This plate carries a 98 kg ceiling-hung pick robot, between a dry frame above and a washed food zone below. From the centre of its underside, x runs outward over one of three arms, 120° apart, y along the axis of that arm's drive, and z up. Each drive's 56 mm thick bracket, centred on y = -67, takes four M8 screws from above (x = 70 and 200, y = -78 and -56) and two 8 mm dowels from below (x = 55 and 215). Its cables rise through 20 mm ways at x = 109 and 161, into sockets with four M3 on a 22.6 mm square. M10 frame bolts stand at x = 243, y = -84 and -50. In the middle a 112 mm block hangs on four M5 (98 mm circle, first at 15°), its 66 mm gearbox passes upward, and a hood takes four M5 from above (132 mm circle, first at 60°, centred 15 mm out at 150°). An M6 earth screw is needed. Each drive reacts with up to 300 N m; 50 plates a year.

The brackets stand 67 mm beside the radial lines, so the lobes do too. Each is 70 mm wide about y = -67 and ends at x = 260, which puts bracket screws and cable ways over the bracket and the frame bolts just beyond it, and gives the plate its pinwheel outline.

Stainless 316 stands the wash. The outline is laser-cut, and both faces are ground flat because seals lie on them.

Water must not climb past pins and threads, so the dowel holes and the block's threads, which open downward, are blind. The deeper are the block's M5: recess, thread and drill reach 12.9 mm, and the 15 mm plate leaves 2.1 above it. The dowel holes are 11 deep. The inner one is round and places the bracket; the outer is a 10 × 8.05 slot along the lobe, which only stops it turning, so hole spacing can't jam the pair.

A recess 1.5 mm deep centres the block, and a 72 mm hole clears the gearbox. Outer edges are broken by 0.3.

CAD program (CadQuery, mm):

```python
"""Head plate."""

import math
import cadquery as cq

SHOULDER_R = 135
LEG_TURNS = (0, 120, 240)
LEAD = 0.5  # lead-in chamfer
EDGE_BREAK = 0.3  # of cut edges that a hand meets
PITCH = {3: 0.5, 4: 0.7, 5: 0.8, 6: 1, 8: 1.25, 10: 1.5}
CLEAR = {3: 3.4, 4: 4.5, 5: 5.5, 6: 6.6, 8: 9}
PLATE_Z, PLATE_T = 116, 15  # underside, above the shoulders
LOBE_END, LOBE_W, LOBE_CORNER = 260, 70, 15
PLATE_INNER_CORNER = 20
MOUNT_X, MOUNT_GAP, MOUNT_D = 243, 34, 11
PLATE_HOLE_D, PLATE_DOWEL_DEPTH = 72, 11  # the dowels' holes are blind, so that no water gets past them
DOWEL_SLOT = (10, 8.05)  # a bracket's inner dowel places it; the outer one stands in a slot along the lobe, and only keeps it from turning
EARTH_AT = (95, -25)
EARTH_DEPTH = 9.5
BRACKET_FRONT = -39
BRACKET_BACK = -95
BRACKET_MID = (BRACKET_FRONT + BRACKET_BACK) / 2
WAY_X = 26
WAY_D = 20
TOP_SCREW_X = 65
TOP_SCREW_Z = 11
TOP_DOWEL_X = 80
TOP_DOWEL_D = 8
SOCKET_HOLES = 22.6
SOCKET_THREAD_DEPTH = 7
BLOCK_D = 112
BLOCK_Z = (80, 117.5)
BLOCK_PCD = 98
BLOCK_THREAD_DEPTH = 9
FOURTH_TURN, HOOD_OFFSET = 60, 15  # block and hood are turned 60 degrees; the hood stands 15 out, toward 150 degrees, to leave room for the plugs of the motor under it
HOOD_PCD = 132
HOOD_THREAD_DEPTH = 7.5


def polar(r, turns, x=0, y=0):
    return [(x + r * math.cos(math.radians(a)), y + r * math.sin(math.radians(a))) for a in turns]


def spun(points, turn):
    c, s = math.cos(math.radians(turn)), math.sin(math.radians(turn))
    return [(x * c - y * s, x * s + y * c) for x, y in points]


def thrice(points):
    return [p for turn in LEG_TURNS for p in spun(points, turn)]


SQUARE = (0, 90, 180, 270)
DIAGONAL = (45, 135, 225, 315)
TOP_SCREW_AT = [(x, BRACKET_MID + z) for x in (-TOP_SCREW_X, TOP_SCREW_X) for z in (-TOP_SCREW_Z, TOP_SCREW_Z)]
PLATE_SCREW_AT = thrice([(SHOULDER_R + x, y) for x, y in TOP_SCREW_AT])
PLATE_DOWEL_AT = thrice([(SHOULDER_R + x, BRACKET_MID) for x in (-TOP_DOWEL_X, TOP_DOWEL_X)])
PLATE_REAMED_AT, PLATE_SLOT_AT = PLATE_DOWEL_AT[::2], PLATE_DOWEL_AT[1::2]
MOUNT_AT = thrice([(MOUNT_X, BRACKET_MID + y) for y in (-MOUNT_GAP / 2, MOUNT_GAP / 2)])
POWER_AT, SIGNAL_AT = thrice([(SHOULDER_R - WAY_X, BRACKET_MID)]), thrice([(SHOULDER_R + WAY_X, BRACKET_MID)])
SOCKET_HOLE_AT = [(x * SOCKET_HOLES / 2, y * SOCKET_HOLES / 2) for x in (-1, 1) for y in (-1, 1)]
SOCKET_SCREW_AT = thrice([(SHOULDER_R + way + x, BRACKET_MID + y) for way in (-WAY_X, WAY_X) for x, y in SOCKET_HOLE_AT])
BLOCK_SCREW_AT = polar(BLOCK_PCD / 2, DIAGONAL)
PLATE_BLOCK_AT = spun(BLOCK_SCREW_AT, FOURTH_TURN)
PLATE_HOOD_AT = spun(polar(HOOD_PCD / 2, SQUARE, y=HOOD_OFFSET), FOURTH_TURN)


def sink(body, points, d, depth, z=PLATE_T, way=-1):
    """Round pockets from height z, down (way -1) or up (way 1)."""
    pockets = cq.Workplane("XY", origin=(0, 0, z)).pushPoints(points).circle(d / 2).extrude(way * depth)
    return body.cut(pockets)


def tapped(body, points, d, depth, z=PLATE_T, way=-1):
    """Blind threads, with their cores drilled three pitches deeper."""
    body = sink(body, points, d, depth, z, way)
    return sink(body, points, core(d), depth + 3 * PITCH[d], z, way)


def core(d):
    return round(d - PITCH[d] + 0.001, 1)


def plate_outline():
    near, far = BRACKET_MID + LOBE_W / 2, BRACKET_MID - LOBE_W / 2
    crotch = -(far + near * math.sin(math.radians(30))) / math.cos(math.radians(30))
    return thrice([(LOBE_END, far), (LOBE_END, near), (crotch, near)])


def from_axis(edge):
    return math.hypot(edge.Center().x, edge.Center().y)


plate = cq.Workplane("XY").polyline(plate_outline()).close().extrude(PLATE_T)
plate = plate.edges("|Z").filter(lambda e: from_axis(e) > 200).fillet(LOBE_CORNER)
plate = plate.edges("|Z").filter(lambda e: from_axis(e) < 200).fillet(PLATE_INNER_CORNER)
plate = plate.faces("<Z or >Z").edges().chamfer(EDGE_BREAK)

# underside: dowels' slots and holes, and the pilot of the centre block, all with a lead-in
for at, turn in zip(PLATE_SLOT_AT, LEG_TURNS):
    plate = plate.cut(cq.Workplane("XY").center(*at).slot2D(*DOWEL_SLOT, turn).extrude(PLATE_DOWEL_DEPTH))
plate = sink(plate, PLATE_REAMED_AT, TOP_DOWEL_D, PLATE_DOWEL_DEPTH, z=0, way=1)
recess = BLOCK_Z[1] - PLATE_Z
plate = sink(plate, [(0, 0)], BLOCK_D, recess, z=0, way=1)
mouths = [e for wire in plate.faces("<Z").val().innerWires() for e in wire.Edges()]
plate = plate.newObject(mouths).chamfer(LEAD)
plate = tapped(plate, PLATE_BLOCK_AT, 5, BLOCK_THREAD_DEPTH, z=recess, way=1)

# through holes
for places, d in (
    ([(0, 0)], PLATE_HOLE_D),
    (MOUNT_AT, MOUNT_D),
    (POWER_AT + SIGNAL_AT, WAY_D),
    (PLATE_SCREW_AT, CLEAR[8]),
):
    plate = sink(plate, places, d, PLATE_T)

# threads from the top
plate = tapped(plate, SOCKET_SCREW_AT, 3, SOCKET_THREAD_DEPTH)
plate = tapped(plate, PLATE_HOOD_AT, 5, HOOD_THREAD_DEPTH)
plate = tapped(plate, [EARTH_AT], 6, EARTH_DEPTH)

result = plate
```
